Carries a round signal tower on a machine's upright and leads the cable into it. Datum: centre of the tower's flat underside, z up, upright toward +y, angles from +x.

- Upright: 80 mm wide, face at y = 34.5; M5 screws at x = ±28, z = −21; 20 mm cable hole midway.
- Tower base: 50 mm round; sockets 7.7 mm wide, 4 mm deep, 12 mm out at −22.5°, 97.5° and 217.5°; 3 x 10 thread-forming screws, heads bearing at z = 7.6.
- O-ring 36 x 1.5 under the base.
- Grommet on the axis: 11 mm hole, 2 mm web, lips 15 mm wide and 1.5 mm thick, all below z = 0.
- Foam wall seal, 1.5 mm, squeezed by a third.
- 50 N at z = 311.5 from any side; 5 N m about the axis.
- Hosed down, −30 to +50 °C.
- 30,000 a year.

Pulled off the wall, the bracket pivots on its foot, 20 mm below the screws: 50 × 352.5 / 20 = 881 N, or 440 N a screw. I make the plate 70 mm wide and 4.5 mm thick at the top, and ask for washers, because the ears are the weak spot.

I mould it in PC V0. The shelf, 4.1 mm thick at the axis, flares toward the plate. Under it runs a duct with 2.8 mm walls that widens toward the wall, so one side core can draw out. That core also forms the 1 mm gasket recess and the wall holes.

Three 7.4 mm bosses fit the tower's sockets and take the twist. Their 2.5 mm pilots are blind, so water in the duct cannot climb the threads, and the screws engage 6.4 mm. The O-ring groove is 1.15 mm deep, a squeeze of 23%. A 2.1 mm counterbore sinks the grommet's lip and leaves its 2 mm web.

The model, in FreeCAD:

```python
"""Bracket."""

import math

import FreeCAD as App
import Part
from FreeCAD import Vector

BODY_R = 25
LIGHT_TURN = -22.5
WALL = 2
DRAFT = 1
FIT_DRAFT = 0.75
PLAY = 0.15
GAP = 0.2
PILOT_D = 2.5
BOARD_T = 1.6
WALL_Y, BACK_W, BACK_T, BACK_SIDE_H, BACK_H, BACK_FOOT_W, BACK_ROUND = 34.5, 70, 4.5, 33, 41, 33, 5
SHELF_T = 4.4  # within the thickest wall that PC moulds
SHELF_FLARE, EDGE_ROUND = 16.5, 1
DUCT_R, DUCT_FLARE, DUCT_LEAN, DUCT_H, DUCT_KNEE_Y = 20.5, 9, 14, 22, -4
NOSE_Y, NOSE_R = -15, 4
WALL_HOLE_D, WALL_HOLES = 5.5, [(-28, -21), (28, -21)]  # ISO 273 medium, for M5
DUCT_WALL, DUCT_MOUTH_W, DUCT_MOUTH_H = 2.8, 47, 36
GASKET_RECESS = 1
GASKET_W = 3.5
SCREW_R = 12
BOSS_R = 3.7
BOSS_H = 4
BASE_SEAL_BORE, BASE_CORD, GLAND_W, GLAND_DEPTH = 36, 1.5, 2.1, 1.15  # O-ring and its face groove
ENTRY_D = 11
LIP_SEAT_D, LIP_SEAT_DEPTH = 15.5, 2.1  # leaves a 2 mm web in the shelf for the grommet
STANDOFF_H = BOSS_H + WALL
SCREW_L = 10
TIP_ROOM = 0.5


def lean(height, angle=DRAFT):
    return height * math.tan(math.radians(angle))


def polar(r, angle):
    return r * math.cos(math.radians(angle)), r * math.sin(math.radians(angle))


def mirrored(half):
    return [(-x, z) for x, z in half] + half[::-1]


def prism(points, direction):
    return Part.Face(Part.makePolygon(points + points[:1])).extrude(direction)


def from_wall(outline, depth):
    """An outline of (x, z) points on the wall, extruded towards the front."""
    return prism([Vector(x, WALL_Y, z) for x, z in outline], Vector(0, -depth, 0))


def from_side(side_view):
    """A side view of (y, z) points, extruded across the whole width."""
    return prism([Vector(-BACK_W, y, z) for y, z in side_view], Vector(2 * BACK_W, 0, 0))


def flared(r, flare, y=0, z=0):
    """A plan with a round front about (0, y), widening to well behind the wall."""
    x0, y0 = polar(r, -flare)
    x1, y1 = x0 + lean(2 * WALL_Y, flare), y0 + 2 * WALL_Y
    left, right = Vector(-x0, y + y0, z), Vector(x0, y + y0, z)
    front_arc = Part.Arc(left, Vector(0, y - r, z), right).toShape()
    sides = Part.makePolygon([right, Vector(x1, y + y1, z), Vector(-x1, y + y1, z), left])
    return Part.Wire([front_arc] + sides.Edges)


def tapered(height, taper, r, flare, y=0):
    """A flared plan at z = 0, drawn down and inwards."""
    return Part.makeLoft([flared(r, flare, y), flared(r - lean(height, taper), flare, y, -height)], True, True)


def round_mouth(margin):
    """The duct's mouth as the wall sees it, with a margin."""
    return mirrored([(DUCT_MOUTH_W / 2 + margin - lean(z - SHELF_T, DUCT_LEAN), -z)
                     for z in (SHELF_T - margin, DUCT_MOUTH_H + margin)])


BACK_EDGE = [(BACK_W / 2, 0), (BACK_W / 2 - lean(BACK_SIDE_H), -BACK_SIDE_H), (BACK_FOOT_W / 2, -BACK_H)]


def wall_holes():
    """The screw holes, and the gasket's recess, round which the plate bears on the wall."""
    recess = from_wall(round_mouth(GASKET_W + GAP), GASKET_RECESS)
    return recess.multiFuse([Part.makeCylinder(WALL_HOLE_D / 2, BACK_T, Vector(x, WALL_Y, z), Vector(0, -1, 0))
                             for x, z in WALL_HOLES])


def duct(inset, side_view):
    """The tapered cable duct with its nose, less inset, cut to a side view of (y, z) points."""
    body = tapered(BACK_H, DUCT_LEAN, DUCT_R + lean(SHELF_T, DUCT_LEAN) - inset, DUCT_FLARE)
    nose = tapered(BACK_H, DRAFT, NOSE_R + lean(DUCT_H) - inset, DRAFT, NOSE_Y)
    return body.fuse(nose).removeSplitter().common(from_side(side_view)).removeSplitter()


def duct_room():
    """The cable's way from the wall to the tower's axis"""
    floor, rise = DUCT_WALL - DUCT_H, lean(WALL_Y + BODY_R, FIT_DRAFT)
    run = (DUCT_MOUTH_H + floor) * (WALL_Y - BACK_T - DUCT_KNEE_Y) / (BACK_H - EDGE_ROUND - DUCT_H)
    return duct(DUCT_WALL, [(-BODY_R, -SHELF_T), (-BODY_R, floor + lean(BODY_R)), (DUCT_KNEE_Y, floor),
                            (DUCT_KNEE_Y + run, lean(2 * BACK_T) - DUCT_MOUTH_H), (WALL_Y, -DUCT_MOUTH_H),
                            (WALL_Y, rise - SHELF_T)])


front = WALL_Y - BACK_T
block = from_wall(mirrored(BACK_EDGE), 2 * WALL_Y)
block = block.makeFillet(BACK_ROUND, [e for e in block.Edges
                                      if e.BoundBox.YLength > WALL_Y and e.CenterOfMass.z < -BACK_SIDE_H / 2])

# back plate
bracket = block.common(from_side([(front, -SHELF_T), (front + lean(BACK_H - SHELF_T), -BACK_H),
                                  (WALL_Y, -BACK_H), (WALL_Y, -SHELF_T)])).removeSplitter()
front_face = min(bracket.Faces, key=lambda f: f.CenterOfMass.y)
bracket = bracket.makeFillet(EDGE_ROUND, sorted(front_face.Edges, key=lambda e: e.CenterOfMass.z)[:-1])

# shelf
shelf = tapered(SHELF_T, DRAFT, BODY_R, SHELF_FLARE).common(block)
bracket = bracket.fuse(shelf).removeSplitter()

foot = (front + EDGE_ROUND, EDGE_ROUND / 2 - BACK_H)
bracket = bracket.fuse(duct(0, [(-BODY_R, -WALL), (-BODY_R, -DUCT_H), (DUCT_KNEE_Y, -DUCT_H),
                                foot, (foot[0], -WALL)])).removeSplitter()
bracket = bracket.makeFillet(EDGE_ROUND, [e for e in bracket.Edges
                                          if e.CenterOfMass.z > -0.01 and e.CenterOfMass.y < WALL_Y - PLAY])
bracket = bracket.cut(duct_room())

gland_r = (BASE_SEAL_BORE + BASE_CORD) / 2
gland = Part.makeCylinder(gland_r + GLAND_W / 2, GLAND_DEPTH, Vector(0, 0, -GLAND_DEPTH)).cut(
    Part.makeCylinder(gland_r - GLAND_W / 2, GLAND_DEPTH, Vector(0, 0, -GLAND_DEPTH)))
bracket = bracket.cut(gland)

screws = [polar(SCREW_R, LIGHT_TURN + turn) for turn in (0, 120, 240)]
bracket = bracket.multiFuse([Part.makeCone(BOSS_R, BOSS_R - lean(BOSS_H), BOSS_H, Vector(x, y, 0))
                             for x, y in screws]).removeSplitter()
for x, y in screws:  # blind, to keep the duct's water out
    bracket = bracket.cut(Part.makeCylinder(PILOT_D / 2, SCREW_L + TIP_ROOM,
                                            Vector(x, y, STANDOFF_H + BOARD_T), Vector(0, 0, -1)))
bracket = bracket.cut(Part.makeCylinder(ENTRY_D / 2, SHELF_T, Vector(0, 0, -SHELF_T)))
bracket = bracket.cut(Part.makeCylinder(LIP_SEAT_D / 2, LIP_SEAT_DEPTH, Vector(0, 0, -LIP_SEAT_DEPTH)))
bracket = bracket.cut(wall_holes())

result = bracket.removeSplitter()
Part.show(result)
```
